Gripper jaws swing 9° on 12 mm steel pins, opened and shut by hand, in a cleanroom where we allow no grease. Each jaw is forked aluminium: two cheeks 15 mm thick with a 26 mm gap, 34 mm high round the pins. It has two pins, and each needs a bearing in both cheeks. That makes eight a lift, 160 a year.

On one pin a fixed aluminium tongue, 25 mm wide, stands in the gap. The other pin is the end of a stainless trunnion whose middle is 20 mm across and 25 mm wide. The trunnion goes in sideways, through the hole in a cheek, before the bearings are fitted. You set the size of the holes.

The hardest-loaded bearing carries 2,700 N. The jaw should not rub on the tongue.

The trunnion decides the outside. Its 20 mm middle has to pass through the empty hole, so the holes are 21 mm, which still leaves 6.5 mm of jaw above and below.

With no grease allowed I use acetal, which runs dry on steel. The hardest-loaded bush carries 2,700 N on 12 × 15.3 mm, or 15 MPa, but it moves slowly and seldom. It is turned from rod, bored, parted off and faced to length.

The bush is 21.1 mm across to press into its hole. Pressing closes the bore by about 0.1 mm, so I bore 12.2 mm and keep 0.1 mm of play on the pin.

At 15.3 mm long it stands 0.3 mm out of the cheek into the gap. The tongue then meets plastic, with 0.2 mm to spare on each side, and never the jaw. Small chamfers at all edges help it in.

CAD program (CadQuery, mm):

```python
"""Jaw bush."""

import cadquery as cq

FRAME_W = 56
JAW_PIN = 12
JAW_BUSH_D = 21
TONGUE = 25

JAW_BUSH_L = (FRAME_W - TONGUE) / 2 - 0.2
inside = JAW_PIN + 0.2
outside = JAW_BUSH_D + 0.1
length = JAW_BUSH_L
size = 0.3

result = (
    cq.Workplane("XY")
    .circle(outside / 2)
    .circle(inside / 2)
    .extrude(length)
    .faces("<Z or >Z")
    .edges()
    .chamfer(size)
)
```
